This part closes the palm side of a robotic hand and is the surface that objects are pressed against, with up to 40 N from four fingers. 500 hands a year, indoors.

Origin on the wrist axis at the mounting face; z up, palm toward -y, thumb toward -x.

- Meets the back cover at y 0, from z 18 up.
- Meets the knuckle cover along an arched seam: z 90 at the sides, 95 near the middle.
- M1.6 x 5 screws bear at (-21.5, -10.2, 89.7), (20.5, -10.2, 88), (35, -9, 55), (4.5, -16, 23).
- The thumb's rubber bellows buttons into an oval opening, 29.6 x 32 mm seen along y, centred at x -20, z 41. It needs a flat face through y -20.5, turned 19° toward the thumb; its groove is 1.85 mm wide.
- A snap-in plug (5 mm hole, 7 mm head, 1.5 mm panel) gives tool access along x at y -4.4, z 42.
- Objects must not slide easily.

A bellows bead seals only on a flat rim, while the palm is curved. The cover therefore rises into a ball at the thumb's root, cut off by a flat, slanted crown with the oval opening in it. The wall there is 1.8 mm along y, which fits the bellows' groove.

500 sets of a double-curved shell justify an injection mould, and PC-ABS is tough enough for knocks. The wall is near 1.8 mm over most of the shell, and the faces along the pull have about 1° of draft or more. So do the edge at the knuckle cover's seam, the oval opening, the screw holes and the ridges' ends, which would drag on the steel if they ran straight along the pull. The seam's edge is up to 15 mm deep and rises toward the palm side by 0.26 mm over its depth; the knuckle cover's edge rises with it, which keeps the gap at 0.3 mm. The opening and the screw holes are true to size at their inner rims and widen outward, the opening by 0.03 mm a side. The plug's hole faces sideways, so it needs a slide in the mould, and a local flat land brings its panel to about 1.4 mm.

Four hollow bosses reach in to the bearing points. Each has a 1.2 mm floor, and its screw head lies sunk in a well 3.5 mm across. Four ridges, 0.9 mm high, follow the arch, two across the whole palm and two across half of it, and give objects an edge to catch on.

The model, in CadQuery:

```python
"""Palm cover."""

import math
import cadquery as cq

MODULE = 0.8
TEETH = 22
WORM_PITCH_D = 9.6  # of the worm in the thumb's drive, on whose axis the plug's hole lies
WHEEL_R = MODULE * TEETH / 2
WORM_Y = WHEEL_R + WORM_PITCH_D / 2
THUMB_AXIS = (-18, -18, 42)
BELLOWS_ROWS = [(-20, -20.5, 40, 71, 0, 18, 18.5), (-21, -23.3, 39.8, 69, 0, 18, 18.7), (-25, -29.2, 39.5, 64, 2, 18, 19), (-29.3, -34.7, 39.5, 58, 6, 17.5, 19),
                (-33.6, -39.4, 40.2, 54, 11, 17, 19.2), (-37.5, -43.7, 41.7, 52, 18, 15.8, 18.8), (-40.4, -47.2, 46.5, 52, 31, 14.8, 16.8), (-42.8, -50.1, 52.6, 52, 47, 13.2, 14.4)]
THUMB_HOLE, THUMB_HOLE_Z = (14.8, 16), 41  # half sizes, seen along y, and centre
PLUG_HOLE = 5
PLUG_PANEL = 1.5
PLUG_RECESS = 7.4
FLANK_PORT_Z = 22.1
PORT_COLLAR = (9, 4.8)
WALL, DRAFT = 1.8, 1
HAND_ROWS = [(17.5, -24.3, 24.3, -24.3, 24.3, (2, 2), 0), (20, -29.5, 30.5, -24.5, 24.5, (2.2, 2.2), 0), (24, -35, 36.5, -24.5, 24.6, (2.5, 2.5), 0),
             (33, -40, 41.5, -24.3, 24.9, (3.4, 3), 0), (44, -41.5, 43.5, -23, 25.5, (4.8, 3.4), 0), (56, -42, 43.5, -20, 25.8, (5.6, 4), 0), (68, -42, 43.3, -17, 25.7, (5.6, 4.6), 0),
             (80, -42, 43, -15.5, 25.4, (5.6, 5), 0), (93, -42, 42.8, -14.7, 24.1, (6.4, 5), 0), (99, -42, 42.5, -13.2, 23.2, (7, 5), 0), (104, -41.8, 42.2, -9, 22.3, (7.5, 5), 0),
             (107, -41.6, 41.8, -5.5, 21.4, (7.3, 5), 0), (109, -41.2, 41.4, -3, 20, (6.8, 5), 0)]
ROOM_ROWS = [(16, -21.5, 21.5, -22.3, 22.7, (2, 2), 0), (19.5, -23.5, 23.8, -22.6, 23, (2, 2), 0), (21.7, -28.5, 29.5, -22.7, 23.1, (2.2, 2.2), 0), (25.3, -33.6, 35.1, -22.7, 23.2, (2.5, 2.5), 0),
             (33.5, -38.3, 39.8, -22.5, 23.6, (3.4, 3), 0), (44, -39.7, 41.7, -21.2, 24.2, (4.8, 3.4), 0), (56, -40.2, 41.7, -18.1, 24.5, (5.6, 4), 0), (68, -40.2, 41.5, -15.2, 24.4, (5.6, 4.6), 0),
             (80, -40.2, 41.2, -13.7, 24.1, (5.6, 5), 0), (93, -40.2, 41, -12.9, 22.8, (6.4, 5), 0), (98.5, -40.2, 40.7, -11.5, 21.9, (7, 5), 0), (103, -40, 40.4, -7.5, 21, (7.5, 5), 0),
             (106.5, -39.8, 40, -3.5, 20.1, (7.3, 5), 0)]
COVER_BOTTOM, COVER_TOP = 18, 108.3
ARCH = [(-48, 84.5), (-34, 84.6), (-21, 87.4), (-7, 89.8), (9, 88.6), (24, 85.2), (38, 84), (50, 84)]  # the line that seam and ribs follow
SEAM = 5.6
SEAM_GAP = 0.3
RIB_H, RIBS, RIB_END = 0.9, [(0, 4.4, -37, 0), (7.5, 4.4, -37, 0), (15.2, 4.8, 3, 2.8), (24.5, 9, 6, 3)], 40  # below the arch, width, left end and its slant
MOUND_CROWN = [(-38.3, 40), (-37, 56), (-32, 69), (-16, 67.3), (-5, 65), (-1, 55), (-1.3, 39), (-7, 25.5), (-20, 20.6), (-33, 26)]
MOUND_FOOT = [(-39.6, 40), (-39, 60), (-33, 74), (-15, 76.5), (-1, 74), (4.5, 58), (3.5, 38), (-5, 22), (-20, 19.6), (-33.8, 25.4)]
MOUND_STEPS = [(-0.3, -0.1), (1, 0.3), (4, 0.65), (8, 0.87), (12.5, 1)]  # depth, share of the way from crown to foot
PALM_SCREWS = [(-21.5, -10.2, 89.7), (20.5, -10.2, 88), (35, -9, 55), (4.5, -16, 23)]  # where each boss bears
PALM_RECESS = 3.5
BOSS_FLOOR = 1.2
BOSS_WALL = 1.1
CLEARANCE = {1.6: 1.8, 2: 2.2, 3: 3.4}


def section(z, x0, x1, y0, power, mid, spans):
    """The palm half's outline at height z: x0 to x1 wide at y = mid, y0 deep, of fullness power. It leans in from mid, for draft."""
    x, half, high = (x0 + x1) / 2, (x1 - x0) / 2, y0 - mid
    lean = 0.03 * abs(high)
    fine = []
    for k in range(401):
        t = k * math.pi / 400
        rise = abs(math.sin(t)) ** (2 / power) if 0 < k < 400 else 0
        across = math.copysign(abs(math.cos(t)) ** (2 / power), math.cos(t))
        fine.append(cq.Vector(x + (half - lean * rise) * across, mid + high * rise, z))
    run = [0]
    for a, b in zip(fine, fine[1:]):
        run.append(run[-1] + (b - a).Length)
    points, i = [fine[0]], 0
    for k in range(1, spans):
        s = run[-1] * k / spans
        while run[i + 1] <= s:
            i += 1
        points.append(fine[i] + (fine[i + 1] - fine[i]) * ((s - run[i]) / (run[i + 1] - run[i])))
    points.append(fine[-1])
    ways = [cq.Vector(-lean, way * high, 0).normalized() * (run[-1] / spans) for way in (1, -1)]
    curve = cq.Edge.makeSpline(points, tangents=ways, parameters=list(range(spans + 1)), scale=False)
    return cq.Wire.assembleEdges([curve, cq.Edge.makeLine(cq.Vector(x0, mid, z), cq.Vector(x1, mid, z))])


def between(rows, steps, s):
    """The row at distance s, on curves that pass through the given rows and never overshoot them."""
    rates = [[(v - u) / h for u, v in zip(a, b)] for a, b, h in zip(rows, rows[1:], steps)]
    slopes = [rates[0], *([2 * p * q / (p + q) if p * q > 0 else 0 for p, q in zip(a, b)] for a, b in zip(rates, rates[1:])), rates[-1]]
    k = 0
    while k < len(steps) - 1 and s > steps[k]:
        s, k = s - steps[k], k + 1
    t, h = s / steps[k], steps[k]
    return [(1 + 2 * t) * (1 - t) ** 2 * a + t * (1 - t) ** 2 * h * p + t * t * (3 - 2 * t) * b + t * t * (t - 1) * h * q
            for a, b, p, q in zip(rows[k], rows[k + 1], slopes[k], slopes[k + 1])]


def body(rows, past=0, count=36, spans=20):
    """A smooth solid through rows: the half before the parting, and past beyond it."""
    flat = [(*r[:5], r[5][1], r[6]) for r in rows]
    steps = [math.hypot(b[0] - a[0], max(abs(v - u) for u, v in zip(a[1:5], b[1:5]))) for a, b in zip(flat, flat[1:])]
    even = [between(flat, steps, i * sum(steps) / (count - 1)) for i in range(count)]
    return cq.Workplane(obj=cq.Solid.makeLoft([section(z, x0, x1, y0, below, mid + past, spans)
                                               for z, x0, x1, y0, _, below, mid in even]))


def loop(points):
    edge = cq.Edge.makeSpline([cq.Vector(*p) for p in points], periodic=True, parameters=list(range(len(points) + 1)))
    return cq.Wire.assembleEdges([edge])


FLANK_PORT_AT = (THUMB_AXIS[0] - FLANK_PORT_Z, THUMB_AXIS[1] + WORM_Y, THUMB_AXIS[2])


def mound_y(x):
    """The flat, slanted crown of the ball of the thumb, on which the bellows stands."""
    x0, y0, _, heading, *_ = BELLOWS_ROWS[0]
    return y0 - (x - x0) / math.tan(math.radians(heading))


def hole_ring(grow, depth):
    """The rim of the hole in that crown, at a depth behind its face."""
    points = []
    for degrees in range(180, 540, 15):
        a = math.radians(degrees)
        x = BELLOWS_ROWS[0][0] + (THUMB_HOLE[0] + grow) * math.cos(a)
        points.append((x, mound_y(x) + depth, THUMB_HOLE_Z + (THUMB_HOLE[1] + grow) * math.sin(a)))
    return loop(points)


def arch_band(top, bottom, draft=0):
    """All between two copies of the arch, lifted by top and by bottom; with draft it rises toward the palm side."""
    upper, lower = ([cq.Vector(x, 2, z + lift) for x, z in ARCH] for lift in (top, bottom))
    rim = cq.Wire.assembleEdges([cq.Edge.makeSpline(upper), cq.Edge.makeLine(upper[-1], lower[-1]),
                                 cq.Edge.makeSpline(lower[::-1]), cq.Edge.makeLine(lower[0], upper[0])])
    way = cq.Vector(0, -45 * math.cos(math.radians(draft)), 45 * math.sin(math.radians(draft)))
    return cq.Solid.extrudeLinear(cq.Face.makeFromWires(rim), way)


def cover_ends():
    """Trims the covers at the wrist and between the fingers, with draft to both sides of the parting."""
    lean = 40 * math.tan(math.radians(DRAFT))
    return (
        cq.Workplane("YZ")
        .polyline([(0, COVER_BOTTOM), (40, COVER_BOTTOM + lean), (40, COVER_TOP - lean),
                   (0, COVER_TOP), (-40, COVER_TOP - lean), (-40, COVER_BOTTOM + lean)])
        .close()
        .extrude(60, both=True)
    )


def mound(wall):
    """The ball of the thumb, or the room in it."""
    middle, rings = cq.Vector(-19, 45), []
    for depth, share in MOUND_STEPS:
        points = [cq.Vector(*a) + (cq.Vector(*b) - cq.Vector(*a)) * share for a, b in zip(MOUND_CROWN, MOUND_FOOT)]
        points = [p - (p - middle).normalized() * (wall * (0.6 + 0.4 * share)) for p in points]
        rings.append(loop([(p.x, mound_y(p.x) + wall + depth * (1 - wall / MOUND_STEPS[-1][0]), p.y) for p in points]))
    return cq.Solid.makeLoft(rings)


def before_crown(wall):
    """All that lies in front of the crown's plane, or of the wall behind it."""
    corners = [(x, mound_y(x) + wall) for x in (-50, 10)] + [(10, -50), (-50, -50)]
    return cq.Workplane("XY").polyline(corners).close().extrude(100)


def wells(d, floor, length=16):
    """A drafted pin from outside for each screw, ending at floor above the face on which its boss bears."""
    widen = length * math.tan(math.radians(DRAFT))
    return cq.Compound.makeCompound([
        cq.Solid.makeCone(d / 2, d / 2 + widen, length, cq.Vector(x, y - floor, z), cq.Vector(0, -1, 0))
        for x, y, z in PALM_SCREWS
    ])


def palm_room():
    # flat land behind the release port
    widen = 2 * 13 * math.tan(math.radians(DRAFT))
    land = (
        cq.Workplane("XZ", origin=(0, 2, 0))
        .center(FLANK_PORT_AT[0] + PLUG_PANEL - 0.2 - 4 / 2, THUMB_AXIS[2])
        .rect(4, PORT_COLLAR[0])
        .workplane(offset=13)
        .rect(4 + widen, PORT_COLLAR[0] + widen)
        .loft(ruled=True)
    )
    return (
        body(ROOM_ROWS, past=1)
        .union(cq.Workplane(obj=mound(WALL)))
        .cut(before_crown(WALL))
        .cut(land)
        .cut(wells(PALM_RECESS + 2 * BOSS_WALL, 0))
    )


hand_skin = body(HAND_ROWS).intersect(cover_ends())


def palm_y(x, z):
    line = cq.Edge.makeLine(cq.Vector(x, -40, z), cq.Vector(x, 10, z))
    return min(v.Y for v in line.intersect(hand_skin.val()).Vertices())


def grip_rib(below, width, left, slant):
    """A flat ridge with sloping flanks, which follows the arch across the palm."""
    arch, sections = cq.Edge.makeSpline([cq.Vector(*p) for p in ARCH]), []
    for p in arch.positions([k / 36 for k in range(37)]):
        x, z = p.x, p.y
        if left < x < RIB_END:
            top, bottom = z - below, z - below - width
            corners = [(top + 0.6, 0.4), (top - RIB_H, -RIB_H), (bottom + RIB_H, -RIB_H), (bottom - 0.6, 0.4)]
            lean = slant / width * (RIB_END - x) / (RIB_END - left)
            tilt = 2 * math.tan(math.radians(DRAFT)) * (left + RIB_END - 2 * x) / (RIB_END - left)  # gives both ends draft
            points = []
            for v, depth in corners:
                u = x + lean * (top - v)
                points.append((u, palm_y(u, v) + depth, v))
            sections.append(cq.Wire.makePolygon([cq.Vector(u - tilt * (y - points[0][1]), y, v) for u, y, v in points], close=True))
    return cq.Solid.makeLoft(sections)


part = hand_skin
for rib in RIBS:
    part = part.union(cq.Workplane(obj=grip_rib(*rib)))
part = (
    part.union(cq.Workplane(obj=mound(0)))
    .cut(before_crown(0))
    .cut(palm_room())
    .cut(arch_band(40, SEAM - SEAM_GAP, DRAFT))
)

# The bellows' opening is true to size at its inner rim, and widens outward
part = part.cut(cq.Solid.makeLoft([hole_ring((WALL - depth) * math.tan(math.radians(DRAFT)), depth) for depth in (-4, 4)]))

# A plug's hole, and the recess for its head
part = part.cut(cq.Workplane("YZ", origin=FLANK_PORT_AT).circle(PLUG_RECESS / 2).extrude(-3))
part = part.cut(cq.Workplane("YZ", origin=FLANK_PORT_AT).circle(PLUG_HOLE / 2).extrude(PLUG_PANEL + 0.3))

part = part.cut(wells(PALM_RECESS, BOSS_FLOOR)).cut(wells(CLEARANCE[1.6], 0, 2))

result = part
```
